Design the double gear between motor and idler in the drive of a robot vacuum's cleaning roller. Depths count from the inner face of the gear case's lid.

The motor's pinion is acetal, module 0.5, 12 teeth, profile shift +0.3, and lies at a depth of 4.4 to 7.3 mm, 15.0 mm from your axis. The acetal idler is module 0.6, 36 teeth, shift -0.3, at 0.3 to 4.3 mm and 14.4 mm away. All teeth have a 20 degree pressure angle. Your gear turns on a fixed 2 mm steel pin. The case leaves a radius of 13 mm round it, but only 12.5 mm toward the idler, whose boss, 3.8 mm wide, rises from the floor to a depth of 4.5 mm. The floor pad under your gear is at 7.3 mm.

The motor turns at 8,800 rpm and its driver limits it to 0.023 N m. The gear must turn 4 times slower than the motor. The case is closed and greased; 50,000 a year.

A quarter of the motor's speed asks for 48 teeth against its 12. The centre distance then fits module 0.5 with a shift of -0.3. The idler's distance leaves a 12-tooth pinion of module 0.6, shifted +0.3 to keep so few teeth thick at the root.

Both neighbours are acetal, so this gear is PA6: unlike plastics wear each other less. Moulding forms both sets of teeth in one piece, true to each other.

The pinion is 4.4 mm long against the idler's 4 mm, which sets the large wheel 0.3 mm off the idler's face. Each gear can slide 0.2 mm toward the other, so the faces can touch; they are greased, and spur teeth don't press them together. The wheel is 2.5 mm wide. Its teeth reach a radius of 12.35 mm, 0.15 mm short of the idler's boss, and play on the pin can take half of that. The whole gear is 6.9 mm long and has 0.2 mm of play at each end.

At the limit the pinion passes 0.023 × 4 × 0.9/0.0036 = 23 N. That is 23/(4 × 0.6 × 0.33) = 29 MPa at its roots.

The bore is 2.15 mm. A ring of the web is sunk 0.8 mm and takes the gate, so its mark can't rub on the case.

CAD program (CadQuery, mm):

```python
"""Roller gear. z = 0 is the pinion's free end, at a depth of 0.2 mm; z grows with the depth."""

import math
import cadquery as cq

FINE, COARSE = 0.5, 0.6  # modules
PINION_TEETH = 12
WHEEL_TEETH = 48
SHIFT, BACKLASH = 0.3, 0.1
FACE = 2.5
COARSE_FACE = 4
PINION_OVER = 0.4  # a coarse pinion is longer than its wheel
PIN_BORE = 2.15
WEB_SUNK = 0.8


def polar(r, angle, centre=(0, 0)):
    return (centre[0] + r * math.cos(math.radians(angle)), centre[1] + r * math.sin(math.radians(angle)))


def gear(module, teeth, shift, z=0):
    """Involute spur teeth of 20 degrees, the first on +x."""
    pitch = module * teeth / 2
    base, tip, root = pitch * math.cos(math.radians(20)), pitch + module * (1 + shift), pitch - module * (1.25 - shift)
    involute = lambda r: math.tan(math.acos(min(base / r, 1))) - math.acos(min(base / r, 1))
    thickness = module * (math.pi / 2 + 2 * shift * math.tan(math.radians(20))) - BACKLASH / 2
    half = lambda r: math.degrees(thickness / 2 / pitch + involute(pitch) - involute(r))
    radii = (root, (max(root, base) + tip) / 2, tip)
    outline = cq.Workplane("XY", origin=(0, 0, z))
    for k in range(teeth):
        rising, falling = ([polar(r, 360 * k / teeth + way * half(r)) for r in radii] for way in (-1, 1))
        outline = outline.lineTo(*rising[0]) if k else outline.moveTo(*rising[0])
        outline = outline.threePointArc(rising[1], rising[2]).lineTo(*falling[2]).threePointArc(falling[1], falling[0])
    return outline.close()


module = COARSE
length = COARSE_FACE + PINION_OVER

pinion = gear(module, PINION_TEETH, SHIFT).extrude(length)
wheel = gear(FINE, WHEEL_TEETH, -SHIFT, length).extrude(FACE)

result = (
    pinion.union(wheel)
    .faces(">Z").workplane(origin=(0, 0, 0))
    .circle(19 / 2).circle(9 / 2).cutBlind(-WEB_SUNK)
    .faces("<Z").workplane(origin=(0, 0, 0))
    .hole(PIN_BORE)
)
```
